Please design the piece that closes the gap beside a delivery robot's drive wheel and holds the lower edge of the outer shell there. Datum: the chassis plate's top, on the axle line; distances outward are from the robot's centreline. The wheel stands in a 136 mm long notch that is open to the side, and its outer flank is at 192.5 mm. The shell's inside is at 207 mm. The shell has one boss on the axle line, 33 mm up, whose seat lies at 201 mm; an M4 × 8 screw comes inward through its 2.5 mm bottom. The chassis is 6.35 mm steel and can be tapped beside the notch. A kick on the shell may push the seat inward with 50 N, and nothing may touch the tyre. Wet, gritty floors. 2,000 a year.

Only 14.5 mm lies between tyre and shell, so this is a thin upright wall: 1.9 mm steel, laser-cut, folded once and powder coated against wet grit. It is 200 mm long and bridges the notch. Two 20 mm feet turn inward at its ends, each with a 4.5 mm hole for a screw into the chassis. Between the feet the fold is cut away, because the wheel is there.

The wall's outer face is at 201 mm, where the shell's boss seats. A 5.4 mm hole at 33 mm takes a pressed-in M4 nut, since no hand reaches behind. The screw's tip stops 3 mm from the tyre. Under 50 N the wall, about 40 mm high over a 160 mm span, bends about 1 mm, at some 95 MPa beside the nut's hole, so the tip stays clear. The upper corners are rounded to 20 mm.

The model, in build123d:

```python
"""Wheel guard. Closes the wheel's notch, and takes the shell's lower screw.

Its origin is on the chassis plate's top and the axle line, at the wall's outer face, 201 from the robot's centreline; +y points inward."""

from build123d import *

UP = (0, 0, 1)
HANGING = (Align.CENTER, Align.CENTER, Align.MAX)
SLAB = 6.35
PLATE = 3.04
SHEET = 1.9
BEND = {SLAB: 6.5, PLATE: 3.2, SHEET: 2.5}
CLEAR = {3: 3.4, 4: 4.5, 5: 5.5, 6: 6.6}  # ISO 273 medium
CLINCH = {4: 5.4}
FLOOR_Z = 275
SLOT_POST = 83
DECK_POST = 155
DECK_Z = FLOOR_Z - PLATE - SLOT_POST
CHASSIS_Z = DECK_Z - PLATE - DECK_POST
SHELL_SCREW_Z = (64, 213)
GUARD_L = 200
GUARD_H = 46
GUARD_FOOT = 20
GUARD_SCREWS = [(-90, 13), (90, 13)]
X = (1, 0, 0)
NY = (0, -1, 0)


def facing(point, normal, across=None):
    """A place at the point, with its z along the normal."""
    return Location(Plane(origin=point, x_dir=across, z_dir=normal))


def level(points, z, normal=UP):
    return [facing((x, y, z), normal, X) for x, y in points]


def holes(places, d, depth):
    """Holes that run from each place against its z."""
    with Locations(*places):
        Cylinder(d / 2, depth, align=HANGING, mode=Mode.SUBTRACT)


def block(x, y, z, mode=Mode.ADD):
    """A box between two values on each axis."""
    with Locations(tuple(sum(span) / 2 for span in (x, y, z))):
        Box(*(abs(b - a) for a, b in (x, y, z)), mode=mode)


def folded(plane, points, thickness, width):
    """Sheet folded along a line of points on its middle, and as wide on both sides of the plane."""
    with BuildPart() as sheet:
        with BuildSketch(plane):
            with BuildLine():
                FilletPolyline(*points, radius=BEND[thickness] + thickness / 2)
            trace(line_width=thickness)
        extrude(amount=width / 2, both=True)
    return sheet.part


between = GUARD_L / 2 - GUARD_FOOT
with BuildPart() as guard:
    add(folded(Plane.YZ, [(GUARD_FOOT + 1, SHEET / 2), (SHEET / 2, SHEET / 2), (SHEET / 2, GUARD_H)], SHEET, GUARD_L))
    fillet(guard.edges().filter_by(Axis.Y).group_by(Axis.Z)[-1], 20)
    block((-between, between), (-1, 2 * GUARD_FOOT), (-1, SHEET + BEND[SHEET] + 1), Mode.SUBTRACT)
    holes([facing((0, 0, SHELL_SCREW_Z[0] - CHASSIS_Z), NY)], CLINCH[4], SHEET)
    holes(level(GUARD_SCREWS, SHEET), CLEAR[4], SHEET)

result = guard.part
```
